The left wall of a humanoid soccer robot's torso joins five 6 mm decks and carries a shoulder servo; one is needed a year. Depths count from the front plate's inner face (the back plate's is at 104), heights from the lowest deck's underside. Deck undersides lie at 0, 49, 71, 146 and 240, their ends 2 mm inside the torso's outer face. M3 screws enter them at depths 13 and 93; 34; 19 and 85; 33 and 53; 13 and 78. The third and fourth decks slide in from behind. The servo's axis is at depth 49, height 215, tail forward. It has M2.5 threads 17.3 either side at 8 and 30 ahead and 11 either side at 45.3 ahead, a 28 mm wide raised lid from 41.6 ahead to 13 behind, which behind the axis keeps within a radius of 14 about it, and 7.3 N m at stall. A handle pulls up with 110 N on M3 screws at depth 98, heights 233 and 243.

Five decks have to be located, and two of them must slide, so the wall gets grooves along its whole depth. I mill it from 3 mm 6061-T6. The grooves are 1 mm deep and 6.2 high, which gives a deck 0.2 of play and leaves 2 mm of wall behind it. Ledges then carry most of the weight, and the screws pull the wall tight. The lowest and highest grooves run out at the plate's edges as steps.

The shoulder opening is 28.6 wide with a round end, 0.3 clear of the lid on each side, and six 2.7 mm holes take the flange screws. The upper handle screw passes through into the top deck's edge; the lower one has its thread in this plate. Nine windows take out weight between the decks. Their corners have a 3.5 mm radius, so an ordinary end mill cuts them. Black anodising finishes it.

The part in build123d (millimetres):

```python
"""Cage left."""

from collections import namedtuple
from functools import cache
from build123d import *

SIDES = (1, -1)  # the robot's left and right
X = Vector(1, 0, 0)
Y = Vector(0, 1, 0)
M3 = 3.0
CLEAR_M25 = 2.7
CLEAR_M3 = 3.4
Servo = namedtuple("Servo", "name tail face flange horn")
SERVO_HEAD = 13  # axis to the head end
LID_W = 28
LID_H, LID_SHORT = 3.5, 6.5  # the lids stand above the flanges and end short of the tail
FLANGE_X = 17.3
FLANGE_YS = (-8, -30)
TAIL_X, TAIL_IN = 11, 2.8  # the pair of holes at the tail
HORN_H = 3.5
LID_PLAY = 0.3
CUT_W = LID_W + 2 * LID_PLAY
LARGE = Servo("MX106", 65.1 - SERVO_HEAD, 23, 23 - LID_H, 23 + HORN_H)
MEDIUM = Servo("MX64", 61.1 - SERVO_HEAD, 20.5, 20.5 - LID_H, 20.5 + HORN_H)
SPINE_Y = 16
SHOULDER_Z = 258
CAGE_W, CAGE_WALL = 160, 3  # four flat plates, screwed to the edges of the decks
CAGE_D = 110
CAGE_FRONT, CAGE_Z0, CAGE_Z1 = -36, 43, 289
CAGE_BACK = CAGE_FRONT + CAGE_D
WINDOW_R = 3.5
DECK_T = 6
GROOVE, GROOVE_PLAY = 1, 0.2  # the decks lie in grooves of the side plates, and slide in them
DECK_Y0 = CAGE_FRONT + CAGE_WALL
DECK_Y1 = CAGE_BACK - CAGE_WALL
PACKER_T = 4
YAW_Z = CAGE_Z0 + DECK_T + PACKER_T + LARGE.flange
CORNER_X = 74
Deck = namedtuple("Deck", "z side front back")  # underside, and its screws: y in the side plates, x in front and back
PELVIS = Deck(CAGE_Z0, (-20, 60), (20,), (30, 60))
BRIDGE = Deck(YAW_Z + LARGE.flange, (1,), (CORNER_X,), ())
BOARD_RAIL = Deck(114, (-14, 52), (CORNER_X,), (CORNER_X,))
PC_BAR = Deck(189, (0, 20), (), ())
TOP_DECK = Deck(CAGE_Z1 - DECK_T, (-20, 45), (47.5,), (30,))
DECKS = (PELVIS, BRIDGE, BOARD_RAIL, PC_BAR, TOP_DECK)
SIDE_WINDOWS = ((-26, 30, 53, 88), (38, 64, 53, 70), (-26, 15, 102, 110), (23, 64, 102, 110), (-26, 15, 141, 184), (23, 64, 125, 184),
                (-26, 15, 200, 234), (23, 64, 200, 234), (36, 58, 241, 277))
HANDLE_Y = 65
HANDLE_FOOT = 10
HANDLE_ZS = (TOP_DECK.z + DECK_T / 2, TOP_DECK.z + DECK_T / 2 - HANDLE_FOOT)


def side_points():
    return [(s * FLANGE_X, y) for s in SIDES for y in FLANGE_YS]


def tail_points(servo):
    return [(s * TAIL_X, TAIL_IN - servo.tail) for s in SIDES]


def flange_points(servo):
    return side_points() + tail_points(servo)


def holes(points, d):
    with Locations(*points):
        Circle(d / 2, mode=Mode.SUBTRACT)


def box(x0, x1, y0, y1, r=0, mode=Mode.ADD):
    """A rectangle between these bounds, in the open sketch."""
    with Locations(((x0 + x1) / 2, (y0 + y1) / 2)):
        if r:
            RectangleRounded(abs(x1 - x0), abs(y1 - y0), r, mode=mode)
        else:
            Rectangle(abs(x1 - x0), abs(y1 - y0), mode=mode)


def window(x0, x1, y0, y1, r=WINDOW_R):
    box(x0, x1, y0, y1, r, Mode.SUBTRACT)


def servo_seat(servo, open_end=False, screws=flange_points):
    """The opening for a servo's lid and horn, with the holes for its flange screws."""
    with BuildSketch() as seat:
        box(-CUT_W / 2, CUT_W / 2, LID_SHORT - LID_PLAY - servo.tail, 2 * SERVO_HEAD if open_end else 0)
        fillet(seat.vertices().group_by(Axis.Y)[0], 2.2)
        if not open_end:
            Circle(CUT_W / 2)
        with Locations(*screws(servo)):
            Circle(CLEAR_M25 / 2)
    return seat.sketch


def deck_screws(deck):
    """Where a deck's screws pass the cage: the point on the outer wall, and the way out."""
    z = deck.z + DECK_T / 2
    return [*[(Vector(s * CAGE_W / 2, y, z), X * s) for s in SIDES for y in deck.side],
            *[(Vector(s * x, CAGE_FRONT, z), -Y) for s in SIDES for x in deck.front],
            *[(Vector(s * x, CAGE_BACK, z), Y) for s in SIDES for x in deck.back]]


def wall_points(way):
    """The decks' screws in the front or back plate as x and z, or in a side plate as y and z."""
    return [(point.Y if way.X else point.X, point.Z) for deck in DECKS for point, out in deck_screws(deck) if out == way]


def grooves():
    """Bottom and top of each deck's groove; the pelvis deck bears upward, the others lie on their ledges."""
    return [(deck.z - GROOVE_PLAY * (deck is PELVIS), deck.z + DECK_T + GROOVE_PLAY * (deck is not PELVIS)) for deck in DECKS]


def cage_side():
    """A side plate, inside up: x points backward, y is the torso's height."""
    with BuildPart() as side:
        with BuildSketch():
            box(DECK_Y0, DECK_Y1, CAGE_Z0, CAGE_Z1)
            for bounds in SIDE_WINDOWS:
                window(*bounds)
            with Locations(Location((SPINE_Y, SHOULDER_Z), -90)):
                add(servo_seat(MEDIUM), mode=Mode.SUBTRACT)
            holes([*wall_points(X), (HANDLE_Y, HANDLE_ZS[0])], CLEAR_M3)
            holes([(HANDLE_Y, HANDLE_ZS[1])], M3)
        extrude(amount=CAGE_WALL)
        with BuildSketch(Plane.XY.offset(CAGE_WALL)):
            for z0, z1 in grooves():
                box(DECK_Y0, DECK_Y1, z0, z1)
        extrude(amount=-GROOVE, mode=Mode.SUBTRACT)
    return side.part


@cache
def make_cage_left():
    """Mirrored, so x points forward here. The origin lies 33 behind the front plate's inner face and 43 below the lowest deck's underside."""
    with BuildPart() as side:
        add(cage_side())
        mirror(about=Plane.YZ, mode=Mode.REPLACE)
    return side.part


result = make_cage_left()
```
